Behind the robot, a silicone blade wipes the washed glass. It is 990 mm long, 55 mm high and 4 mm thick. Please design the bar that holds it, 200 a year.

Measure upward from the blade's lower edge, in the blade's own plane, which leans 15 degrees. The blade is clamped between your bar and a strip behind it, by M4 screws 44 mm up. At least 30 mm of blade must stay free to flex.

The robot offers two arms, 42 mm wide and 520 mm apart between centres, each with one M6 bolt 110 mm up. The bar must be adjustable on these bolts, 4 mm down and 11 mm up from there, and then clamped. Take the blade's drag as 30 N. It lives in water, sun and grit.

A flat 4 mm plate of 6061, laser-cut and anodised, is enough. It stands on edge, so it is stiff in the direction in which the blade presses on the glass, also in the 235 mm outboard of each bolt.

The bar is as long as the blade and runs from 33 to 95 mm up, which leaves 33 mm of blade free and 22 mm to clamp. Six 4.5 mm holes at 175 mm pitch hold the blade evenly.

Two ears, as wide as the arms, rise to 124 mm. Each has an upright slot, 6.3 mm wide with 15 mm of travel. When the bar goes down 4 mm the bolt sits at 114 mm, and when it goes up 11 mm at 99 mm; the slot covers exactly that.

With the bar at its lowest, the drag bends the ears with 30 N x 114 mm = 3.4 N m. Shared by two, each with about 95 mm³ left beside its slot, that is 18 MPa.

The part in OpenSCAD (millimetres):

```openscad
// Squeegee bar, drawn flat: x runs along the blade (names in _Y), y up from the blade's lower edge (names in _Z).

$fn = 96;

PLATE = 4;
CLEAR_M4 = 4.5;  // clearance holes
SIDES = [-1, 1];  // left, right
WIPER_L = 990;
WIPER_RANGE = [-4, 11];  // down, the blade bends on the glass; up, it clears it
BAR_Z = [33, 95];
BAR_R = 12;
BLADE_SCREW_Z = 44;
BLADE_SCREW_Y = [for (k = [0:5]) 175 * (k - 2.5)];
EAR_Y = 260;
EAR_W = 42;
EAR_TOP = 124;
EAR_BOLT_Z = 110;
EAR_H = EAR_TOP - BAR_Z[0] - BAR_R;
EAR_R = 8;
SLOT_W = 6.3;

module rounded_rectangle(w, h, r) {
    offset(r = r)
        square([w - 2 * r, h - 2 * r], center = true);
}

module blade_holes(d) {
    for (y = BLADE_SCREW_Y)
        translate([y, BLADE_SCREW_Z])
            circle(d = d);
}

module ear_slot() {
    hull()
        for (travel = WIPER_RANGE)
            translate([0, EAR_BOLT_Z - travel])
                circle(d = SLOT_W);
}

module squeegee_bar() {
    linear_extrude(height = PLATE)
        difference() {
            union() {
                translate([0, (BAR_Z[0] + BAR_Z[1]) / 2])
                    rounded_rectangle(WIPER_L, BAR_Z[1] - BAR_Z[0], BAR_R);
                for (s = SIDES)
                    translate([s * EAR_Y, EAR_TOP - EAR_H / 2])
                        rounded_rectangle(EAR_W, EAR_H, EAR_R);
            }
            for (s = SIDES)
                translate([s * EAR_Y, 0])
                    ear_slot();
            blade_holes(CLEAR_M4);
        }
}

squeegee_bar();
```
